On a folding drone, this piece joins a carbon arm tube to an upright hinge pin. Datum: arm axis at the hinge's stop face; x out along the arm, y toward the folding side, z up (down on two of the four arms, where the same piece is turned over).

- Tube: 60 mm outside, starting at x = 63, with an upright 6.2 mm cross hole at x = 76.
- Hinge: 12 mm pin at x = 0, y = 38, in two flanged bushes of 15 mm outside diameter, each 20 mm long under its flange. The fork is 78.4 mm wide; each bush flange takes 3.15 mm.
- Open, the arm butts on a 48 mm round face at y = −12. A 10 mm rubber buffer, 8 mm long, sits at y = −26, z = −27 and presses on a wall 0.8 mm behind that face. In the same wall, a proximity switch at y = −24, z = 28 senses the open arm across 0.4 mm.
- A 14 mm thick hook pulls with about 1 kN on an 8 mm cross pin at x = 100, y = −47. The hook's hub leaves room to y = −38 around x = 62.
- Cables and hoses pass through, and wrap the hinge eye when folded.
- Lift: 650 N at x = 930, about 600 N·m at the hinge.
- Outdoors, with chemicals. 8,000 a year.

With 8,000 a year and ribs on both sides, this is a die casting in A380; milling it would cost far more time each. The die's halves form pockets in both sides of a 72 mm high block and leave 3 mm ribs; four slides core the tube seat, the cable mouth and the eye.

The tube is bonded in a bored seat of 60.1 mm, 116 mm long, and two M6 pegs in the tube's cross hole back the bond. Just outside the block, at x = 112, the sleeve is 66 mm outside: 650 × 0.818 = 532 N·m on 8,800 mm³ is 60 MPa, even if the tube took nothing.

The eye is 30 mm across around the 15 mm bush bore. Lift loads the two bushes, whose middles lie 52 mm apart, as a couple of about 11.6 kN, or 39 MPa on 15 × 20 mm. Slots core the eye out but leave ribs behind each bush. Its ends are faced, so the bushes fill the fork with 0.1 mm to spare.

Two ears hold the latch pin on both sides of the hook. The mouth is flared where the cables bend around the folded eye.

The part in build123d (millimetres):

```python
"""Arm socket."""

import math
from collections import namedtuple
from functools import cache
from build123d import *

BOTH = (1, -1)


def sin(degrees):
    return math.sin(math.radians(degrees))


def cos(degrees):
    return math.cos(math.radians(degrees))


def tan(degrees):
    return math.tan(math.radians(degrees))


def polar(r, degrees):
    return r * cos(degrees), r * sin(degrees)


PIN_OFF = 38
TUBE_D = 60
TUBE_FROM = 62
TUBE_SEAT = TUBE_D + 0.1
SOCKET_D, SOCKET_LENGTH, SOCKET_HALF, SOCKET_BLOCK, SOCKET_RIB = 66, 179, 36, 112, 3
LUG_D = 30
LUG_ROOT = 26
LUG_PAD = 0.6
BUSH_D = 15
LUG_SLOT_X, LUG_SLOTS, LUG_CORE = 9, [(-29, -21), (-14.5, 14.5), (21, 29)], (2.5, 6.8, 9, 23.5)  # they leave ribs behind the bushes
PEG_X = 76
BUFFER, BUFFER_AT, BUFFER_SUNK = (10, 8), (-26, -27), 6.3  # squeezed by a ninth, it holds the latch pin against the hook and pushes an unlatched arm off its switch
LATCH_PIN = (100, -47)
LATCH_PIN_D = 8
LEVER_WEB = 7
SUB = Mode.SUBTRACT
X = Vector(1, 0, 0)
Z = Vector(0, 0, 1)
PITCH = {2.5: 0.45, 3: 0.5, 4: 0.7, 5: 0.8, 6: 1, 8: 1.25, 10: 1.5, 12: 1.75}
Bore = namedtuple("Bore", "at way d depth tap thread ream fine", defaults=(0, 0, 0, 0))


def outline(points, r=0):
    """A sketch through (u, v) or (u, v, corner radius)."""
    area = sum(a[0] * b[1] - a[1] * b[0] for a, b in zip(points, [*points[1:], points[0]]))
    points = list(points) if area > 0 else list(points)[::-1]
    with BuildSketch() as s:
        Polygon(*[p[:2] for p in points], align=None)
        for p in points:
            if radius := p[2] if len(p) > 2 else r:
                fillet(s.vertices().sort_by_distance((*p[:2], 0))[0], radius)
    return s.sketch


def box(u0, u1, v0, v1, r=0):
    return outline([(u0, v0), (u1, v0), (u1, v1), (u0, v1)], r)


def discs(d, *places):
    with BuildSketch() as s:
        with Locations(*(places or [(0, 0)])):
            Circle(d / 2)
    return s.sketch


def prism(axis, sketch, start, end, draft=0, mode=Mode.ADD, at=Location()):
    """Extrudes a sketch, or several, along x (drawn in y, z), y (x, z) or z (x, y). It narrows from start to end by the draft."""
    plane, way = {"x": (Plane.YZ, 1), "y": (Plane.XZ, -1), "z": (Plane.XY, 1)}[axis]
    faces = [face for one in (sketch if isinstance(sketch, list) else [sketch]) for face in one.faces()]
    solids = [Solid.extrude_taper(face, Z * abs(end - start), draft) if draft else Solid.extrude(face, Z * abs(end - start)) for face in faces]
    if (end - start) * way < 0:
        solids = [solid.mirror(Plane.XY) for solid in solids]
    add([place * plane.offset(start * way).location * solid for place in (at if isinstance(at, list) else [at]) for solid in solids], mode=mode)


def turned(section, mode=Mode.ADD, at=Location()):
    """Revolves a section (r, z) about z."""
    add(at * Solid.revolve((Plane.XZ * outline(section)).face(), 360, Axis.Z), mode=mode)


def facing(point, way, across=None):
    """The place at a point whose z runs along way."""
    return Plane(origin=point, z_dir=way, x_dir=across).location


def cone(point, way, d, length, draft=0, mode=Mode.ADD):
    """A boss or cored hole from a point, d across there."""
    turned([(0, 0), (d / 2, 0), (d / 2 - length * tan(draft), length), (0, length)], mode, facing(point, way))


def tapped(at, way, size, thread, fine=0):
    """fine: the pitch, where it isn't the coarse one."""
    pitch = fine or PITCH[size]
    return Bore(Vector(at), Vector(way), round(size - pitch, 2), thread + 2 * pitch, size, thread, fine=fine)


def reamed(at, way, d, depth):
    return Bore(Vector(at), Vector(way), round(d, 1) - (0.2 if d < 13 else 0.25), depth, ream=d)


def drill(bores):
    """Cuts drilled, tapped and reamed holes; each ends in the drill's point."""
    tools = []
    for b in bores:
        r = (b.ream or b.d) / 2
        mouth = [(b.tap / 2, 0), (b.tap / 2, b.thread), (r, b.thread)] if b.tap else [(r, 0)]
        section = outline([(0, 0), *mouth, (r, b.depth), (0, b.depth + r / tan(59))])
        tools.append(facing(b.at, b.way) * Solid.revolve((Plane.XZ * section).face(), 360, Axis.Z))
    add(tools, mode=SUB)


def socket_pockets(side):
    """Windows between the ribs: a star on the folding side, rows beside the latch."""
    top, gap = SOCKET_HALF - 3.5, SOCKET_RIB / 2
    if side < 0:
        rows = ((BUFFER_SUNK + 2, 42, 1.6), (45, 85, 1.6), (88, SOCKET_BLOCK - 3, LEVER_WEB + 7.4))
        return [box(88, SOCKET_BLOCK - 3, -LEVER_WEB - 0.4, LEVER_WEB + 0.4, 2), *(box(x0, x1, up * z0, up * top, 2) for up in BOTH for x0, x1, z0 in rows)]
    middle, half = 83, 25
    star = [[(gap, 2 * gap + 3), (gap, top), (half - 2 * gap, top)], [(2 * gap + 1, gap), (half, gap), (half, top - 2 * gap - 1)]]
    return [box(LUG_ROOT + 2, middle - half - SOCKET_RIB, -top, top, 3), *(outline([(middle + a * u, b * v) for u, v in t], 1.6) for t in star for a in BOTH for b in BOTH)]


def lug_outline():
    """The eye, and the flank that leads its pull into the block."""
    flank = 40
    x, y = polar(LUG_D / 2, 90 - flank)
    return outline([(0, 20), (LUG_ROOT + 6, 20), (LUG_ROOT + 6, SOCKET_HALF), (x + (PIN_OFF + y - SOCKET_HALF) / tan(flank), SOCKET_HALF, 12), (x, PIN_OFF + y), (0, PIN_OFF)]) + discs(LUG_D, (0, PIN_OFF))


@cache
def socket_casting():
    with BuildPart() as p:
        prism("z", outline([(0, -SOCKET_HALF), (SOCKET_BLOCK - 1, -SOCKET_HALF), (SOCKET_BLOCK, 0), (SOCKET_BLOCK - 1, SOCKET_HALF), (0, SOCKET_HALF)]), -SOCKET_HALF, SOCKET_HALF)
        prism("z", lug_outline(), -SOCKET_HALF, SOCKET_HALF)
        for side in BOTH:
            prism("y", socket_pockets(side), side * (SOCKET_HALF + 2), side * 8, 2, SUB)
            prism("z", box(*LUG_CORE, 1.5), side * SOCKET_HALF, side * 22, 1.5, SUB)
        prism("y", [box(LUG_SLOT_X, LUG_ROOT + 8, *span, 2) for span in LUG_SLOTS], PIN_OFF + LUG_D / 2, 15, 1.1, SUB)
        cone((0, 0, 0), X, SOCKET_D, SOCKET_LENGTH)
        for up in BOTH:  # ears for the latch pin
            prism("y", box(LATCH_PIN[0] - 10, LATCH_PIN[0] + 10, up * (LEVER_WEB + 0.6), up * (LEVER_WEB + 7.2), 1), -SOCKET_HALF + 2, LATCH_PIN[1] - 9, 1.5)
            cone((0, PIN_OFF, up * SOCKET_HALF), Z * up, LUG_D - 4, LUG_PAD, 10)
            cone((0, PIN_OFF, up * (SOCKET_HALF + LUG_PAD)), -Z * up, BUSH_D - 0.6, SOCKET_HALF + LUG_PAD, 1, SUB)
        mouth = [(0, -LUG_D / 2), (37, -LUG_D / 2), (29.1, -8, 10)]  # flared, where the cables wrap the lug of a folded arm
        turned([*mouth, (28.2, TUBE_FROM + 0.4), (28.6, TUBE_FROM + 0.4), (29.7, SOCKET_LENGTH), (0, SOCKET_LENGTH)], SUB, facing((0, 0, 0), X, Z))
        cone((0, *BUFFER_AT), X, BUFFER[0] + 2, BUFFER_SUNK, 2, SUB)
    return p.part


SOCKET_HOLES = [reamed((*LATCH_PIN, LEVER_WEB + 8), -Z, LATCH_PIN_D - 0.02, 2 * LEVER_WEB + 18), *(tapped((PEG_X, 0, up * SOCKET_HALF), -Z * up, 6, 9) for up in BOTH)]


@cache
def make_arm_socket():
    with BuildPart() as p:
        add(socket_casting())
        cone((SOCKET_LENGTH, 0, 0), -X, TUBE_SEAT, SOCKET_LENGTH - TUBE_FROM - 1, mode=SUB)
        for up in BOTH:
            cone((0, PIN_OFF, up * SOCKET_HALF), Z * up, LUG_D, LUG_PAD, mode=SUB)
        cone((0, PIN_OFF, SOCKET_HALF), -Z, BUSH_D, 2 * SOCKET_HALF, mode=SUB)
        drill(SOCKET_HOLES)
    return p.part


result = make_arm_socket()
```
